Each of the mower's two cutter hubs turns a disc with three swinging blades. That disc is your part, 40,000 a year.

Datum: the hub's seat, a face 36 mm across that looks down. A pilot 14 across stands 3.2 below it, and three M4 threads lie on a 27 mm circle. The screw head on the motor shaft's end reaches 6.4 below the datum. The deck's underside is 9 above it.

The blades are 35 x 18 x 0.6 mm. They hang on shoulder screws at radius 53.5, with their lower faces 8 mm below the datum. Each screw has a shoulder 6 across and 1.2 long, then an M4 thread. Tips run at radius 80. At 3,000 rpm each blade pulls outward with about 17 N, and it must be free to swing right back when it hits a stone. Owners change blades, so the threads must last. Expect wet grass and grit.

The blades hang 8 mm below the hub's seat, on shoulders only 1.2 long, so the rim must lie low and the disc is dished. Its middle lies on the hub, and its rim 4 mm lower. The rim's underside is then 7 mm below the datum, and the head on the shaft's end, at 6.4, stays 0.6 above it. The screws' 1.2 mm shoulders seat against the rim and leave the 0.6 mm blades free.

The disc is 128 mm across and 3 mm thick throughout, with 6 mm radii at the bends. The blades reach about 16 mm past its edge.

It is moulded in PA6-GF30: light, tough under a stone's blow and free of rust. Plastic threads wouldn't last through many blade changes, so a 10 mm boss behind each pivot gives room for an M4 metal insert 8 mm long. The boss ends 8 mm short of the deck. The gate is on the rim, midway between two blades.

The part in build123d (millimetres):

```python
"""Cutter disc. Its origin is on the ground under the spindle."""

import math
from build123d import *

Z = Vector(0, 0, 1)
CLEAR = {6: 6.6, 4.2: 4.6, 4: 4.5, 3.5: 3.9, 3: 3.4, 2.9: 3.3}
CUT_LOW = 19
HUB_Z = 27
HUB_PCD = 27
DISC_R = 64
BLADE_R = 53.5


def around(r, count, first=0, x=0, y=0):
    return [(x + r * math.cos(a), y + r * math.sin(a)) for k in range(count) for a in [math.radians(first + 360 * k / count)]]


def bends(points):
    """Each corner of an outline that runs anticlockwise: its place, radius, the way in and the way out."""
    spots = [Vector(p[0], p[1]) for p in points]
    return [(p, (*points[k], 0)[2], (p - spots[k - 1]).normalized(), (spots[(k + 1) % len(spots)] - p).normalized()) for k, p in enumerate(spots)]


def outline(points):
    """A face from corners (x, y, radius)."""
    ends = []
    for p, r, a, b in bends(points):
        half = math.radians(a.get_angle(b)) / 2
        ends.append((p - a * (r * math.tan(half)), p + (b - a).normalized() * (r / math.cos(half) - r), p + b * (r * math.tan(half))) if r else (p,))
    edges = []
    for here, following in zip(ends, ends[1:] + ends[:1]):
        edges += [Edge.make_three_point_arc(*here)] if len(here) > 1 else []
        edges.append(Edge.make_line(here[-1], following[0]))
    return Face(Wire(edges))


def peg(at, way, d, length, draft=0.0):
    """A boss or a hole: d across where it starts, and widening by the draft."""
    plane = Plane(at, z_dir=way)
    return Solid.make_cone(d / 2, d / 2 + length * math.tan(math.radians(draft)), length, plane) if draft else Solid.make_cylinder(d / 2, length, plane)


def revolved(points):
    """A profile (r, z, corner radius) turned about z."""
    return Solid.revolve(Plane.XZ * outline(points), 360, Axis.Z)


HUB_BOLTS = around(HUB_PCD / 2, 3, 60)
HUB_PILOT = (14, 3.2)
BLADES = around(BLADE_R, 3)
BLADE_SHOULDER = (6, 1.2)
DISC_Z = CUT_LOW + BLADE_SHOULDER[1] - 0.2

line = lambda up: [(HUB_PILOT[0] / 2 + 0.15 - up / 30, HUB_Z - 3 + up), (21, HUB_Z - 3 + up, 6), (40, DISC_Z + up, 6), (DISC_R, DISC_Z + up)]
with BuildPart() as disc:
    add(revolved(line(0) + line(3)[::-1]))
    # bosses for M4 inserts, which the blade screws' shoulders seat on
    add([peg((x, y, DISC_Z + 2), Z, 10, 6, -1) for x, y in BLADES])
    add([*(peg((x, y, HUB_Z - 3), Z, CLEAR[4], 3, -1) for x, y in HUB_BOLTS), *(peg((x, y, DISC_Z), Z, 5, 8) for x, y in BLADES)], mode=Mode.SUBTRACT)

result = disc.part
```
